A stack of battery plates is lowered into a tapered plastic jar, and something must fill the gap between each end plate and the jar wall, so that the stack drops in freely yet is backed over its height once it stands on the floor ribs. The end plate is 182 mm wide, 234 mm high and 4.5 mm thick; measured from its foot, the gap is 1.8 mm at the bottom and 3.9 mm at 244 mm up, as the wall leans 0.5°, and the jar is 192 mm long inside at the foot and 196 mm at the top of that height. The packing goes down with the stack, must let acid reach the plate, and takes only the light push of springy separators; below the plate's foot there is 16 mm of free depth between two floor ribs that stand 45 mm apart about the plate's middle. It spends its life in dilute sulphuric acid, and 40,000 are needed a year.

What matters here is a gap that grows from 1.8 to 3.9 mm, and packing that must not jam on the way down. The spacer is a 1.2 mm sheet with five upright wedge ribs, whose outer edges follow the wall's 0.5° lean. They meet the wall only when the stack is home: 100 mm higher there is still 100 x tan 0.5° = 0.9 mm free on that side.

It is injection moulded in polypropylene, which withstands the acid, and parted at the face that lies on the plate. The sheet widens from 188 mm at the foot to 192 mm at the top, so it keeps about 2 mm from the jar's end walls.

Holes of 6 mm at 13 mm pitch let acid through, and the ribs run between their columns. Two lips, 3 mm deep, sit astride the plate with 0.4 mm play a side. A toe 40 mm wide hooks under the plate, so the plate draws the spacer down; it clears the floor ribs by 2.5 mm a side.

The part in CadQuery (millimetres):

```python
"""End spacer. Perforated packing that lies on an end plate at z = 0, with its top toward +y and the plate's foot at y = -122.

Its wedge ribs and edges follow the jar's taper: the stack goes in freely, and is centred and backed all the way up once home."""

from math import radians, tan
import cadquery as cq

DRAFT = 1
DEEP_DRAFT = 0.5
ROUGH_PLAY = 0.4
WIDTH = 145
LID_TOP = 354
SKIRT_H = 21
JAR_H = LID_TOP - SKIRT_H
JAR_INSET = 0.2
JAR_T = 4
POSITIVES, PLATE_PITCH, PLATE_Z, PLATE_W, PLATE_H = 6, 20.5, 20, 182, 234
NEGATIVE_T = 4.5
SEPARATOR_H = 244
SPACER_W, SPACER_T = 188, 1.2
WEDGES, WEDGE_PITCH, WEDGE_T, SPACER_LIP_H, TOE_W, TOE_T = 5, 39, 1.2, 3, 40, 1.5
SPACER_HOLE, SPACER_HOLE_PITCH = 6, 13
PLATES_W = POSITIVES * PLATE_PITCH + NEGATIVE_T


def lean(height, angle=DRAFT):
    """How far a drafted wall moves in over its height."""
    return abs(height) * tan(radians(angle))


def perforation(width, length, pitch):
    return pitch, pitch, width // pitch, length // pitch


half_h, taper = SEPARATOR_H / 2, lean(SEPARATOR_H, DEEP_DRAFT)
foot = (WIDTH - PLATES_W) / 2 - JAR_INSET - JAR_T - lean(JAR_H - PLATE_Z, DEEP_DRAFT)

# wedge ribs
wedge = (
    cq.Workplane("YZ")
    .polyline([(-half_h, 0), (half_h, 0), (half_h, foot + taper), (-half_h, foot)])
    .close()
    .extrude(SPACER_W / 2, both=True)
)
ribs = (
    cq.Workplane("XY", origin=(0, 0, SPACER_T))
    .rarray(WEDGE_PITCH, 1, WEDGES, 1)
    .rect(WEDGE_T, PLATE_H)
    .extrude(foot + taper, taper=DRAFT)
    .intersect(wedge)
)

sheet = (
    cq.Workplane("XY")
    .polyline([
        (-SPACER_W / 2, -half_h),
        (SPACER_W / 2, -half_h),
        (SPACER_W / 2 + taper, half_h),
        (-SPACER_W / 2 - taper, half_h),
    ])
    .close()
    .rarray(*perforation(SPACER_W, SEPARATOR_H, SPACER_HOLE_PITCH))
    .circle(SPACER_HOLE / 2)
    .extrude(SPACER_T)
)

# lips astride the plate's edges
lips = (
    cq.Workplane("XY")
    .rarray(PLATE_W + 2 * ROUGH_PLAY + SPACER_T, 1, 2, 1)
    .rect(SPACER_T, PLATE_H)
    .extrude(-SPACER_LIP_H, taper=DRAFT)
)

# hooks under the plate, which draws the spacer down with it
toe = cq.Workplane("XY", origin=(0, -half_h - TOE_T / 2, 0)).rect(TOE_W, TOE_T).extrude(SPACER_T)
hook = (
    cq.Workplane("XY", origin=(0, -half_h - TOE_T / 2, 0))
    .rect(TOE_W, TOE_T)
    .extrude(-SPACER_LIP_H, taper=DRAFT)
)

result = sheet.union(ribs).union(lips).union(toe).union(hook)
```
